- Right-hand plate of a lifting head that rolls tape onto microplates and peels off their seals; it ties the head's parts together.
- Datum: roller's axis on the inner face. Y runs back, Z up.
- Inner face: roller bearing, 13 x 5 mm, inner ring 8.2 across, at the datum. Cross plate, Y -15 to -5, Z 25.5 to 130.5. Tape roll's 12 mm axle at Y 83, Z 77.5, loaded with 14 N about 45 mm out.
- Outer face: reel plate, Y -5 to 5, Z -10.5 to 140.5. Peel bar, Y -15 to 50, Z -25.5 to -11.5. Lift block, Y 51 to 79, Z -11.5 to 0.5. Cable clip at Y 103, Z 52.5.
- An M8 x 1 switch passes through at Y 83, Z 19.5.
- The roller must stand 1 mm below the peel bar's top, without adjustment.
- The roller's bearing pushes up with 30 N.
- Room: Z -29.5 to 153.
- 150 a year.

Roller and peel bar meet in this plate, and the step between them is only 1 mm. So their places are cut into one piece: 10 mm aluminium tooling plate, 133 x 166, milled, reamed in a jig and anodised.

The bearing's seat is 13.01 across and 5 deep, so the bearing slides in. Behind it a 10 mm hole leaves a rim for the outer ring and keeps clear of the inner one.

Six 4 mm dowels are pressed into 3.98 holes, two each for reel plate, cross plate and peel bar. The bar's pair lies 18.5 below the roller's axis and 55 apart, so the screws only clamp and don't decide the height.

The axle sits in a recess 4 deep. The 6 mm left behind it carry the head of an M6 screw, which pulls the axle's end against the recess. The load there is small: 14 x 45 = 630 N mm.

The lower edge lies level with the bar's underside, 4 mm inside the room allowed.

CAD program (CadQuery, mm):

```python
"""Side plate."""

import cadquery as cq

PLATE = 10
CARRIAGE_15 = (32, 58.8, 16, 25, 4)
LEAD_Y = 402
COLUMN_Y = 358
NUT_Z = 186
NUT_BLOCK_T = 12
HEAD_TOP = 338
HEAD_Y = COLUMN_Y - CARRIAGE_15[2]
HEAD_FRONT, GUSSET_FRONT = HEAD_Y - PLATE, HEAD_Y - 2 * PLATE
DOWEL_TIGHT = 3.98
PEEL_Z = 186
BAR_H = 14
BAR_BACK = 387
ROLLER_Y = 337
ROLLER_D = 25
ROLLER_PROUD = 1
ROLLER_Z = PEEL_Z + ROLLER_D / 2 - ROLLER_PROUD
ROLL_Y = 420
ROLL_Z = 275
AXLE_D = 12
AXLE_SEAT = 4
COUNT_R = 58
BEARING_686 = (6, 8.2, 13, 5)
SEAT_686 = BEARING_686[2] + 0.01
CLEARANCE = {2.2: 2.9, 2.9: 3.2, 3: 3.4, 4: 4.5, 5: 5.5, 6: 6.6}

# Places on the plate, as the machine's (y, z)
DOWELS = ([(HEAD_Y - PLATE / 2, z) for z in (248, 331)]
          + [(y, PEEL_Z - BAR_H / 2) for y in (GUSSET_FRONT + 5, BAR_BACK - 5)]
          + [(HEAD_FRONT - PLATE / 2, z) for z in (233, 317)])
CLIP_SCREWS = [(440, 250)]
NUT_BLOCK_SCREWS = [(LEAD_Y + y, NUT_Z + NUT_BLOCK_T / 2) for y in (-8, 8)]
CORNER_SCREWS = [(HEAD_Y - PLATE / 2, z) for z in (235, 275, 320)]
GUSSET_SCREWS = [(HEAD_FRONT - PLATE / 2, z) for z in (250, 305)]
BAR_SCREWS = [(y, PEEL_Z - BAR_H / 2) for y in (GUSSET_FRONT + 15, BAR_BACK - 15)]

foot = PEEL_Z - BAR_H

# The plate's origin is on the roll's axis
plate = (
    cq.Workplane("YZ", origin=(0, -ROLL_Y, -ROLL_Z))
    .polyline([
        (GUSSET_FRONT, foot),
        (ROLL_Y + 5, foot),
        (ROLL_Y + 35, ROLL_Z - 40),
        (ROLL_Y + 35, HEAD_TOP),
        (GUSSET_FRONT, HEAD_TOP),
    ])
    .close()
    .extrude(PLATE)
)
plate = plate.edges("|X").edges(">>Y[1]").fillet(15)
plate = plate.edges("|X").edges(">Y").fillet(30)
plate = plate.edges("|X").edges("<Y").fillet(2)

# Axle seat and its screw
plate = plate.cut(
    cq.Workplane("YZ").circle((AXLE_D + 0.1) / 2).extrude(AXLE_SEAT)
).cut(
    cq.Workplane("YZ").circle(CLEARANCE[6] / 2).extrude(PLATE)
)

# Roller bearing seat
roller = cq.Workplane("YZ", origin=(0, ROLLER_Y - ROLL_Y, ROLLER_Z - ROLL_Z))
plate = plate.cut(roller.circle(SEAT_686 / 2).extrude(BEARING_686[3]))
plate = plate.cut(roller.circle(10 / 2).extrude(PLATE))

# Holes through the plate
for places, d in (
    ([(ROLL_Y, ROLL_Z - COUNT_R)], 8),  # M8 x 1
    (DOWELS, DOWEL_TIGHT),
    (CORNER_SCREWS + GUSSET_SCREWS + NUT_BLOCK_SCREWS, CLEARANCE[4]),
    (BAR_SCREWS + CLIP_SCREWS, 4),
):
    holes = (
        cq.Workplane("YZ", origin=(0, -ROLL_Y, -ROLL_Z))
        .pushPoints(places)
        .circle(d / 2)
        .extrude(PLATE)
    )
    plate = plate.cut(holes)

result = plate
```
